Four short supports carry a lung simulator of about 1.5 kg above the base of a training mannequin. Each stands between an 8 mm plastic board and a folded metal leg 3 mm thick and 24 mm wide, whose underside is 40 mm above the board. Board and leg have 5.5 mm holes on one vertical line, and the board's hole is countersunk from below. Users may pick up the whole 7 kg trainer by the simulator, so the joint must take pull as well as weight. The support is in plain view and gets splashed; 8,000 a year.

The distance between board and leg sets the length at 40 mm. A solid bar does the job with the least work: it is cut off, faced at both ends and tapped. Aluminium keeps it light, at about 50 g, and black anodising stands splashes and suits a visible part.

A diameter of 25 mm gives the 24 mm leg a seat over nearly its full width and spreads the clamping force on the plastic board.

Both ends are alike, so the piece can't be fitted upside down. Each has an M5 thread 11 mm deep in a hole drilled to 14 mm. A 16 mm screw through the board enters about 8 mm, and a 12 mm screw through the leg enters 9 mm, so neither reaches the end of its thread. Even if one post takes twice the trainer's weight of 70 N, that is little for M5. The rims have 1 mm chamfers.

CAD program (build123d, mm):

```python
"""Lung foot. A post, tapped M5 at both ends."""

import math
from build123d import *

PILLAR_D = 25
PILLAR_H = 40
PILLAR_TAP = 11
PILLAR_DRILL = 14


def outline(corners):
    """A face from corners (u, v) or (u, v, radius)."""
    edges, ends = [], []
    for before, here, after in zip(corners[-1:] + corners[:-1], corners, corners[1:] + corners[:1]):
        p = Vector(here[:2])
        a, b = (Vector(before[:2]) - p).normalized(), (Vector(after[:2]) - p).normalized()
        radius, half = here[2] if len(here) > 2 else 0, math.acos(max(min(a.dot(b), 1), -1)) / 2
        reach = radius / math.tan(half)
        ends.append((p + a * reach, p + b * reach))
        if radius:
            edges.append(Edge.make_three_point_arc(ends[-1][0], p + (a + b).normalized() * (radius / math.sin(half) - radius), ends[-1][1]))
    edges += [Edge.make_line(a[1], b[0]) for a, b in zip(ends, ends[1:] + ends[:1]) if (a[1] - b[0]).length > 1e-6]
    face = Face(Wire(edges))
    return face if face.normal_at().Z > 0 else -face


def turned(profile):
    """A body of revolution about z, from corners (r, z)."""
    with BuildPart() as solid:
        with BuildSketch(Plane.XZ):
            add(outline(profile))
        revolve(axis=Axis.Z)
    return solid.part


def slope(degrees):
    return math.tan(math.radians(degrees))


with BuildPart() as post:
    Cylinder(PILLAR_D / 2, PILLAR_H, align=(Align.CENTER, Align.CENTER, Align.MIN))
    chamfer(post.edges().filter_by(GeomType.CIRCLE), 1)
    hole = turned([(0, 0), (2.5, 0), (2.5, PILLAR_TAP), (2.1, PILLAR_TAP), (2.1, PILLAR_DRILL), (0, PILLAR_DRILL + 2.1 / slope(59))])
    add([hole, hole.mirror(Plane.XY.offset(PILLAR_H / 2))], mode=Mode.SUBTRACT)

result = post.part
```
